A rack drawer hangs by its front ears and needs support at the rear posts too, in racks of different depth. This part bridges the gap on either side of the unit.

- It slides in a sleeve on the unit's side: a slot 2.4 mm wide and 29 mm high, 372 mm long, open at both ends. The slot's inner wall is 221 mm from the unit's centreline.
- The rear post's outer face lies 4.5 to 344.5 mm behind the sleeve's rear mouth. The part is screwed to that face.
- Post holes: 232.55 mm from the centreline, one at the slot's mid-height and one 15.875 mm above and below. Panel edge at 241.3 mm; height at most 44 mm.
- In front of the sleeve there are 73 mm of free space.
- Load at the post: 134 N, up or down.
- Indoor air. Two per unit, 4,000 a year.

A flat strip on edge suits the slot and is stiff in the direction of the load. I make it 2 x 28.4 mm, which leaves 0.4 mm of play in width and 0.6 in height. At the longest reach the load bends it by 134 x 344.5 / (2 x 28.4² / 6) = 172 MPa. Plain DC01 sheet doesn't surely bear that, as it may yield at 140 MPa. So I make it of S355MC, also 2 mm thick, which yields at 355 MPa or more, twice the stress, and takes the same bend. This sheet is hot-rolled, so it is ordered pickled, for the paint to hold. Should it come 0.2 mm over its gauge, the painted strip still has 2.4 - 2.2 - 0.04 = 0.16 mm of play in width.

From the ear's front face to the tip it measures 424 mm. With the nearest post it stands 47.5 mm out of the sleeve's front mouth, where 73 mm are free; with the farthest, 79.5 mm still sits in the sleeve.

The rear end widens to 42.5 mm and bends outward into an ear with three 6.5 mm holes. The shape is the same above and below mid-height, so turning it over makes it fit the other side. It is laser cut and bent once. The finish is a thin dip paint: 20 µm a face takes little of the play. The tip's corners are rounded to 3 mm.

The part in OpenSCAD (millimetres):

```openscad
/*
Rear rail. Slides in the sleeve; its ear is screwed to the rack's rear post (EIA-310).

x = 0 is the slot's inner wall and z = 0 its mid-height. The sleeve's rear mouth lies at y = 24, and +y points to the front.
Drawn pushed home, with the ear's front face 4 mm behind that mouth.
*/

$fn = 96;
eps = 0.01;

HEIGHT = 42.5;
HALF = 221;
T = 1;
// EIA-310, 1U
EAR_SPAN = 482.6;
RACK_SPAN = 465.1;
RACK_PITCH = 15.875;
SLEEVE_Y = [24, 396];
SLEEVE_T = 3.4;
REAR_RAIL_Y = [18, 444];
REAR_RAIL_H = 28.4;
REAR_RAIL_T = 2;  // S355MC, pickled; DC01 may yield at the longest reach

back = REAR_RAIL_Y[0];
tip = REAR_RAIL_Y[1];
inner = (SLEEVE_T - T - REAR_RAIL_T) / 2;
ear = EAR_SPAN / 2 - HALF;
corner_r = 3;

function arc(centre, r, from, to, steps = 24) = [
    for (i = [0:steps])
        let (a = from + (to - from) * i / steps)
            centre + r * [cos(a), sin(a)]
];

// Strip from x = 0 to length, centred on y, with its far corners rounded
module rounded_end(length, width, r = corner_r) {
    hull() {
        translate([0, -width / 2])
            square([length - r, width]);
        for (side = [-1, 1])
            translate([length - r, side * (width / 2 - r)])
                circle(r);
    }
}

module fold_profile() {
    bend = [inner + 2 * REAR_RAIL_T, back + 2 * REAR_RAIL_T];
    polygon(concat(
        [[inner, SLEEVE_Y[0]]],
        arc(bend, 2 * REAR_RAIL_T, 180, 270),
        [[ear + eps, back], [ear + eps, back + REAR_RAIL_T]],
        arc(bend, REAR_RAIL_T, 270, 180),
        [[inner + REAR_RAIL_T, SLEEVE_Y[0]]]
    ));
}

// Folded ear, trimmed to its rounded outline
module folded_ear() {
    intersection() {
        linear_extrude(HEIGHT + 2 * eps, center = true)
            fold_profile();
        translate([0, SLEEVE_Y[0] + eps, 0])
            rotate([90, 0, 0])
                linear_extrude(SLEEVE_Y[0] - back + 2 * eps)
                    rounded_end(ear, HEIGHT);
    }
}

// Sliding strip
module strip() {
    translate([inner, SLEEVE_Y[0] - eps, 0])
        rotate([90, 0, 90])
            linear_extrude(REAR_RAIL_T)
                rounded_end(tip - SLEEVE_Y[0] + eps, REAR_RAIL_H);
}

difference() {
    union() {
        folded_ear();
        strip();
    }

    // Rack screw holes
    for (i = [-1:1])
        translate([RACK_SPAN / 2 - HALF, back - eps, i * RACK_PITCH])
            rotate([-90, 0, 0])
                cylinder(d = 6.5, h = 2.5 + eps);
}
```
